- Rear half of a toy robot's swinging left arm.
- Datum: y = 0 is the joint with the front half, y to the back. Points are (x, z).
- Hinge: 2 mm pin along y at (44, 112). The body's housing round it has a radius of 14.5 and a slot 6.3 deep on this side.
- Drive: a 4.8 mm pin at (29.8, 108) moves 1.2 down and 11 up.
- Front half: screw bosses 4.6 across end at y = 2, at (82, 101) and (103, 105.8). The second also carries the hand lamp's lug, whose rear face is y = 1.
- Hand lamp: dome of radius 23 about (115.6, 79.4).
- Two 0.8 mm leads run from the body to the lamp.
- An 18 mm cap with a 3.94 mm peg covers the elbow at (67.3, 110.6).
- Pull: 70 N fore or aft, up to 90 mm from the hinge, shared by both halves.
- 200,000 a year.

The arm must pass through a slot, so it starts as a flat tongue moulded in one with the shell. At the hinge and fork it is 3 mm thick, with a 2.2 mm bore and a slot of 5.1 for the drive pin. The slot is long because that pin moves straight while the arm turns.

Just past the hinge it grows to a neck of 10 × 6 mm. A channel 2.6 wide and 4 deep cores it and carries the leads, which enter through an opening in its back. This half takes 35 N at up to 75 mm from the housing: 35 × 75 / 48 mm³ = 55 MPa. ABS yields at about 44, so an ABS neck would give way at 2 × 44 × 48 / 75 = 56 N of the 70 when the hand's far edge is pulled. This half is therefore of polycarbonate, which yields at about 62 and so bears 2 × 62 × 48 / 75 = 79 N there. That holds only if the front half, which takes the other 35 N, is of polycarbonate too: its designer is asked for that, and for screw pilots of 2 mm instead of 1.9, as polycarbonate cracks more easily round a screw. Two 1 mm ribs carry the neck on into the 1.3 mm shell.

Two wells sink the screw heads and grip the front half's bosses. The wrist well ends at y = 1 and so clamps the lamp's lug. A flat disc at the elbow has a 4 mm hole for the cap.

CAD program (CadQuery, mm):

```python
"""Left arm rear, of polycarbonate."""

import math
import cadquery as cq

WALL, LIMB_WALL = 1.5, 1.3
DRAFT, CORE_DRAFT = 1, 0.7  # of walls; of bosses, ribs and bores
GAP = 0.15  # between mouldings that lie in each other
SCREW_D, BOSS_D, WELL_D, WELL_BORE = 2.3, 4.6, 7.4, 5  # tapping screws, their bosses and the wells that sink them
MEET, NOSE = 2, 1  # the y at which a boss meets its well, and how far the well grips it
PIN_D = 2
SHOULDER = (44, 112)
SHOULDER_BALL = (14.5, 19, 2.6)
LIMB_GAP = 0.6
ARM = (*SHOULDER, -2)
TONGUE = 3
SHOULDER_NECK = 6
TONGUE_W, FORK_W, SHIELD, CHANNEL, ROOT_RIB = 10, (9.2, 11), 65, 2.6, 3.1  # widths, the fork's at waist and prongs; half the angle of the finger shield; the neck's core; the ribs' place beside it
WEB = 2
UPPER_ARM = (0, 0, 0), [(54, 104, 120, 8.5, 2.6), (61, 103.5, 120, 9, 2.6), (71, 103, 119, 9, 2.6)]
FOREARM = (0, 0, 0), [(63.5, 104.5, 113.5, 4.5, 2.2), (65, 100.5, 117.5, 8, 2.2), (69, 96.3, 121, 10.7, 2.3), (75, 93, 123, 12.5, 2.3), (83, 91, 123.5, 14.3, 2.3), (92, 91, 122, 14.5, 2.3), (100, 92.5, 119.3, 13.7, 2.3),
                      (106, 94, 116.3, 12.8, 2.3), (111, 95, 113.3, 12, 2.3)]
CUFF = [(113, 115), (107, 109.5), (102.5, 104), (99.8, 97), (99.8, 88), (116, 88)]  # where the forearm ends on the hand
HAND = (0, 0, 0), [(95, 95.5, 114.5, 10, 2.8), (104, 94, 113, 10.8, 2.8), (112, 94, 110.5, 11.2, 2.8), (119, 94, 108.2, 11, 2.8), (122, 94, 106.5, 10.3, 2.8), (124.3, 94, 103, 9, 2.8), (125.3, 95, 100.5, 7, 2.8)]
FINGERS = (0, 0, 0), [(105, 97, 113.4, 5, 3.5), (112, 96, 111.7, 5.6, 3.5), (119, 95, 109.5, 5.8, 3.5), (123, 94, 107.8, 5.8, 3.5), (125.6, 94, 103.7, 5.6, 3.5), (127, 95, 100, 4.5, 3.5)]
ELBOW, ELBOW_R, ELBOW_FACE = (67.3, 110.6), 9.3, 13
ARM_PANEL = [(70, 110), (78, 109.8), (86, 109.8), (91.5, 111), (95, 115), (96.3, 121), (96, 128), (83, 130), (73, 127), (70, 119)]
LAMP = (115.6, 79.4)
LAMP_R = 23
FOREARM_SCREW, WRIST_SCREW = (82, 101), (103, 105.8)
PEG_D = 4
PEG_L = LIMB_WALL
SEAM = 0.5
YOKE_PIN = 4.8
SHOULDER_PIN = (29.8, 108)


def tan(degrees):
    return math.tan(math.radians(degrees))


def at(frame, along, across):
    """The point (x, z) in a frame (x, z, angle)."""
    x, z, angle = frame
    c, s = math.cos(math.radians(angle)), math.sin(math.radians(angle))
    return x + along * c - across * s, z + along * s + across * c


def xz(point, y=0):
    return cq.Vector(point[0], y, point[1])


def distances(points):
    """How far each point lies along the line through all of them."""
    run = [0.0]
    for a, b in zip(points, points[1:]):
        run.append(run[-1] + (b - a).Length)
    return run


def cross_section(frame, row, tilt):
    """Half a superellipse across the frame. It starts 1 behind the parting and leans in, for draft."""
    along, low, high, depth, n = row
    mid, half, lean = (low + high) / 2, (high - low) / 2, depth * tan(1.5 * DRAFT)
    fine = []
    for k in range(401):
        c, rise = math.cos(k * math.pi / 400), math.sin(k * math.pi / 400) ** (2 / n) if 0 < k < 400 else 0
        y = 1 - (depth + 1) * rise
        fine.append(xz(at(frame, along - tilt * y, mid + (half - lean * rise) * math.copysign(abs(c) ** (2 / n), c)), y))
    run = distances(fine)
    points = [fine[0]]
    for k in range(1, 12):
        s = run[-1] * k / 12
        i = max(j for j, r in enumerate(run) if r <= s)
        points.append(fine[i] + (fine[i + 1] - fine[i]) * ((s - run[i]) / (run[i + 1] - run[i])))
    points.append(fine[-1])
    ways = [way.normalized() * (run[-1] / 12) for way in (fine[1] - fine[0], fine[-1] - fine[-2])]
    curve = cq.Edge.makeSpline(points, tangents=ways, parameters=list(range(13)), scale=False)
    return cq.Wire.assembleEdges([curve, cq.Edge.makeLine(fine[-1], fine[0])])


def shrunk(rows, inset):
    """The rows of the surface that lies inset further in."""
    out = []
    for k, row in enumerate(rows):
        normals = []
        for i, sign in ((1, -1), (2, 1), (3, 1)):
            chords = [cq.Vector(b[0] - a[0], sign * (b[i] - a[i])).normalized() for a, b in zip(rows[max(k - 1, 0):k + 1], rows[max(k, 1):k + 2])]
            way = sum(chords, cq.Vector()).normalized()
            normals.append((-way.y, way.x, sign))
        shift = inset if k == 0 else -inset if k == len(rows) - 1 else -inset * sum(n[0] for n in normals) / 3
        out.append((row[0] + shift, *(row[i + 1] - sign * (inset + a * shift) / b for i, (a, b, sign) in enumerate(normals)), row[4]))
    return [out[0], *(r for r in out[1:-1] if out[0][0] + 0.3 < r[0] < out[-1][0] - 0.3), out[-1]]


def even(rows):
    """Rows at even steps, on curves that pass through the given ones and never overshoot them."""
    steps = [math.hypot(b[0] - a[0], max(abs(v - u) for u, v in zip(a[1:4], b[1:4]))) for a, b in zip(rows, rows[1:])]
    rates = [[(v - u) / h for u, v in zip(a, b)] for a, b, h in zip(rows, rows[1:], steps)]
    slopes = [rates[0], *([2 * p * q / (p + q) if p * q > 0 else 0 for p, q in zip(a, b)] for a, b in zip(rates, rates[1:])), rates[-1]]
    out, count = [], 2 * len(rows)
    for i in range(count):
        s, k = i * sum(steps) / (count - 1), 0
        while k < len(steps) - 1 and s > steps[k]:
            s, k = s - steps[k], k + 1
        t, h = s / steps[k], steps[k]
        out.append([(1 + 2 * t) * (1 - t) ** 2 * a + t * (1 - t) ** 2 * h * p + t * t * (3 - 2 * t) * b + t * t * (t - 1) * h * q for a, b, p, q in zip(rows[k], rows[k + 1], slopes[k], slopes[k + 1])])
    return out


def sculpt(shape, inset=0):
    """The front half of a smooth body through its rows."""
    frame, rows = shape
    rows = even(shrunk(rows, inset))
    loft = cq.Solid.makeLoft([cross_section(frame, row, tan(DRAFT) * (1 - 2 * k / (len(rows) - 1))) for k, row in enumerate(rows)])
    return cq.Workplane(obj=loft).cut(cq.Solid.makeBox(600, 5, 600, cq.Vector(-300, 0, -200)))


def rod(centre, d, y0, y1, draft=0):
    """A round along y, d across at y0, that widens toward y1 by draft degrees."""
    plane, length = cq.Plane(xz(centre, y0), (0, 0, 1), (0, y1 - y0, 0)), abs(y1 - y0)
    if draft:
        solid = cq.Solid.makeCone(d / 2, d / 2 + length * tan(draft), length)
    else:
        solid = cq.Solid.makeCylinder(d / 2, length)
    return cq.Workplane(obj=solid.moved(plane.location))


def contour(points, y, grow, curve):
    """A closed line through points, moved out by grow. curve: True for one smooth curve."""
    ring = [cq.Vector(*p) for p in points]
    sense = math.copysign(1, sum(a.cross(b).z for a, b in zip(ring, ring[1:] + ring[:1])))
    moved = []
    for a, b, c in zip(ring[-1:] + ring, ring, ring[1:] + ring[:1]):
        before, after = ((q - p).normalized().cross(cq.Vector(0, 0, sense)) for p, q in ((a, b), (b, c)))
        p = b + (before + after) * (grow / (1 + before.dot(after)))
        moved.append(cq.Vector(p.x, y, p.y))
    if curve:
        knots = distances(ring + ring[:1])
        return cq.Wire.assembleEdges([cq.Edge.makeSpline(moved, periodic=True, parameters=knots)])
    return cq.Wire.makePolygon(moved, close=True)


def prism(points, y0, y1, draft=-DRAFT, grow=0, curve=False):
    """An outline drawn along y from y0 to y1; it widens on the way by draft degrees."""
    ends = [contour(points, y0, grow, curve), contour(points, y1, grow + abs(y1 - y0) * tan(draft), curve)]
    return cq.Workplane(obj=cq.Solid.makeLoft(ends, True))


def oblong(x0, x1, z0, z1):
    return [(x0, z0), (x1, z0), (x1, z1), (x0, z1)]


def groove(skin, points, deep, high=0.4):
    """A V groove in the front of a skin, over the points; it is open to high above it."""
    face, body = skin.faces("%BSPLINE").val(), skin.solids().val()
    hits = []
    for p in points:
        inner = cq.Edge.makeLine(xz(p, -1), xz(p, -40)).intersect(body)
        hit = min((v.Center() for v in inner.Vertices()), key=lambda v: v.y)
        hits.append((hit, face.normalAt(hit).normalized()))
    ways = [(b[0] - a[0]).normalized() for a, b in zip(hits, hits[1:])]
    sections = []
    for (point, normal), before, after in zip(hits, ways[:1] + ways, ways + ways[-1:]):
        across = (before + after).cross(normal) * ((deep + high) / (1 + before.dot(after)))
        sections.append(cq.Wire.makePolygon([point - normal * deep, point + normal * high + across, point + normal * high - across], close=True))
    return cq.Workplane(obj=cq.Solid.makeLoft(sections))


def sampled(outline, keep):
    """Points at even steps on a smooth outline, as far as keep holds for them."""
    line = contour(outline, 0, 0, True)
    points = [(p.x, p.z) for p in line.positions([k / 80 for k in range(80)])]
    first = next(k for k, p in enumerate(points) if not keep(*p))
    return [p for p in points[first:] + points[:first] if keep(*p)]


def well(point):
    return rod(point, WELL_D, MEET - NOSE, 45, CORE_DRAFT)


def well_bore(point):
    """The room for a screw's head, its shank, and the tip of the boss that it goes into."""
    return (
        rod(point, WELL_BORE, MEET + WALL, 45, CORE_DRAFT)
        .union(rod(point, SCREW_D + 0.2, MEET - 0.5, MEET + WALL + 0.5))
        .union(rod(point, BOSS_D + 0.12, MEET, -1, 5))
    )


def fork_frame(pivot, pin):
    return *pivot, math.degrees(math.atan2(pin[1] - pivot[1], pin[0] - pivot[0]))


def tongue(frame, ball_size, neck, pin):
    """The front half of the lever on a limb: its hub turns on the hinge pin, its fork takes the drive pin, and its shield shuts the slot against fingers."""
    pivot, fork = frame[:2], fork_frame(frame[:2], pin)
    nearest, tip = pivot[0] - pin[0], math.dist(pivot, pin) + 2.4
    length, shield = ball_size[0] + LIMB_GAP + 1, 2 * (ball_size[0] - WALL - 0.5)
    flank = [(0, FORK_W[0] / 2), (nearest - 4.2, FORK_W[0] / 2), (nearest - 2.5, FORK_W[1] / 2), (tip, FORK_W[1] / 2)]
    outline = [at(fork, along, -across) for along, across in flank] + [at(fork, *p) for p in flank[::-1]]
    sector = prism([pivot, at(frame, length, -length * tan(SHIELD)), at(frame, length, length * tan(SHIELD))], 0, -neck)
    plane = cq.Workplane("XZ")
    lever = (
        plane.polyline(outline).close().extrude(TONGUE)
        .union(cq.Workplane("XZ").moveTo(*pivot).circle(TONGUE_W / 2 + 0.2).extrude(TONGUE))
        .union(cq.Workplane("XZ").polyline([at(frame, *p) for p in oblong(0, length, -TONGUE_W / 2, TONGUE_W / 2)]).close().extrude(TONGUE))
        .cut(cq.Workplane("XZ").moveTo(*pivot).circle(PIN_D / 2 + 0.1).extrude(TONGUE))
        .cut(cq.Workplane("XZ").moveTo(*at(fork, nearest + 4.6, 0)).slot2D(10 + YOKE_PIN + 0.3, YOKE_PIN + 0.3, fork[2]).extrude(TONGUE))
        .union(prism([at(frame, *p) for p in oblong(3.4, length, -TONGUE_W / 2, TONGUE_W / 2)], -TONGUE, -neck, -2))
        .union(rod(pivot, shield, 0, 1 - neck, -2.5).cut(rod(pivot, shield - 2.6, 0, -neck, CORE_DRAFT)).intersect(sector))
    )
    land = lever.val().BoundingBox().xmin + 0.55  # a land for the gate
    return lever.cut(cq.Workplane("YZ", origin=(land, 0, 0)).rect(100, 300).extrude(-20))


def arm_skin(inset=0):
    root = inset * WALL / LIMB_WALL  # the wall that carries the tongue is thicker
    skin = sculpt(FOREARM, inset).cut(prism(CUFF, 1, -20, DRAFT, inset))
    if not inset:
        seam = sampled(ARM_PANEL, lambda x, z: x > ELBOW[0] + 6 and z < 116.5)
        skin = (
            skin.union(sculpt(FOREARM, -0.5).intersect(prism(ARM_PANEL, 1, -20, grow=0.2, curve=True)))
            .cut(groove(sculpt(FOREARM), seam, SEAM / 2, 0.9))
            .union(sculpt(FINGERS))
        )
    return (
        skin.union(sculpt(UPPER_ARM, inset))
        .union(sculpt(HAND, inset))
        .union(rod(ELBOW, 2 * (ELBOW_R - inset), inset - ELBOW_FACE, 0, DRAFT))
        .cut(rod(SHOULDER, 2 * (SHOULDER_BALL[0] + LIMB_GAP + root), 1, -20, DRAFT))
        .cut(rod(LAMP, 2 * (LAMP_R + GAP + inset), 1, -20, DRAFT))
    )


def cap_socket(centre, face):
    return rod(centre, PEG_D, face + 1, face - PEG_L - 1)


def root_ribs(frame, start, end):
    """Two ribs carry the tongue's neck on into the limb"""
    return [prism([at(frame, *p) for p in oblong(start, end, s * ROOT_RIB - 0.5, s * ROOT_RIB + 0.5)], 1.3, 25, CORE_DRAFT) for s in (1, -1)]


def channel(frame, end, neck):
    """Cores a tongue's neck out."""
    return prism([at(frame, *p) for p in oblong(6, end, -CHANNEL / 2, CHANNEL / 2)], -1, neck - 2, -CORE_DRAFT)


def arm_notches():
    """Half holes in the palm for the lamp's lug and leads, and the leads' channel through the tongue."""
    lug = WEB / 2
    palm = prism(oblong(110, 116, 98, 105.5), -1, 6.6)
    return [prism(oblong(WRIST_SCREW[0] - 3, 111, 96, 104), -1, lug + 0.2, 0), palm, channel(ARM, 19, SHOULDER_NECK)]


def lead_exit():
    return prism([at(ARM, *p) for p in oblong(6.1, 10.5, 0.1 - CHANNEL / 2, CHANNEL / 2 - 0.1)], SHOULDER_NECK - 2.1, SHOULDER_NECK + 1, 3)


def make_left_arm_rear():
    screws = [FOREARM_SCREW, WRIST_SCREW]
    wells = [well(p) for p in screws]

    # A half shell with wells and ribs
    room = arm_skin(LIMB_WALL).mirror("XZ")
    for part in [*wells, *root_ribs(ARM, SHOULDER_BALL[0], 21)]:
        room = room.cut(part)
    half = arm_skin().mirror("XZ").cut(room)

    half = half.union(tongue(ARM, SHOULDER_BALL, SHOULDER_NECK, SHOULDER_PIN).mirror("XZ"))
    for notch in arm_notches():
        for part in wells:
            notch = notch.cut(part)
        half = half.cut(notch)
    half = half.cut(cap_socket(ELBOW, ELBOW_FACE))
    for p in screws:
        half = half.cut(well_bore(p))
    return half.cut(lead_exit())


result = make_left_arm_rear()
```
